- Lies between the tops of eight battery packs and the flat plate above them, so that all eight are held although their heights differ slightly.
- Datum: the rack's axis, x and y across it, in mm.
- The packs are 78 x 42. Six stand at x = ±39.25 and y = 0 and ±42.5, two at x = 0 and y = ±85.
- Four M5 rods at (±68, ±73) draw the rack together.
- Gap between packs and plate: 1.
- Four M4 screw heads, 7 across, stand on one of the plates at a radius of 114, at 45 degrees and every 90 from there.
- Wires run along the rack at both sides, beyond x = ±82 and within y = ±30.
- Dry housing; the full stack weighs 27.5 kg.
- 16 a year.

A soft sheet evens out the packs' heights when the rods are tightened. NBR 1 thick fills the gap. The load is small: even with the rack on end, 27.5 x 9.81 = 270 N spreads over 26,200 mm² of pack, about 0.01 MPa.

Sixteen a year don't pay for a cutting die, so the pads are laser cut from flat sheet and need no other work.

The outline is a disc 216 across. Its edge stays 2.5 inside the screw heads, which reach in to a radius of 110.5. It leaves only the outermost corners of the two end packs uncovered. Notches 62 wide reach in to x = ±81.5 and keep both wire ways open, while the packs end at 78.25. Four 5.5 holes pass the M5 rods, which also keep the pad in place.

CAD program (FreeCAD, mm):

```python
"""Rack pad."""

import FreeCAD as App
import Part
from FreeCAD import Vector

LOWER_CAN_RACK_R = 114
LOWER_CAN_DISC_R = 119
PACK = (78, 42, 86)
PACK_PLAY = 0.5
PAD_T = 1
RACK_ROD = (68, 73)
WIRE_NOTCH_W = 62
PACK_PITCH = (PACK[0] + PACK_PLAY, PACK[1] + PACK_PLAY)


def grid(w, h):
    return [(i * w / 2, j * h / 2) for i in (-1, 1) for j in (-1, 1)]


RACK_RODS = grid(2 * RACK_ROD[0], 2 * RACK_ROD[1])


def wire_notch(x):
    length = 2 * (LOWER_CAN_DISC_R - PACK_PITCH[0] - 3)
    box = Part.makeBox(length, WIRE_NOTCH_W, PAD_T, Vector(x - length / 2, -WIRE_NOTCH_W / 2, 0))
    upright = [e for e in box.Edges if e.BoundBox.ZLength > PAD_T / 2]
    return box.makeFillet(5, upright)


# Clear of the rack's screw heads.
pad = Part.makeCylinder(LOWER_CAN_RACK_R - 6, PAD_T)

notches = [wire_notch(x) for x in (-LOWER_CAN_DISC_R, LOWER_CAN_DISC_R)]
rod_holes = [Part.makeCylinder(2.75, PAD_T, Vector(x, y, 0)) for x, y in RACK_RODS]
pad = pad.cut(notches + rod_holes)

result = pad.removeSplitter()
Part.show(result)
```
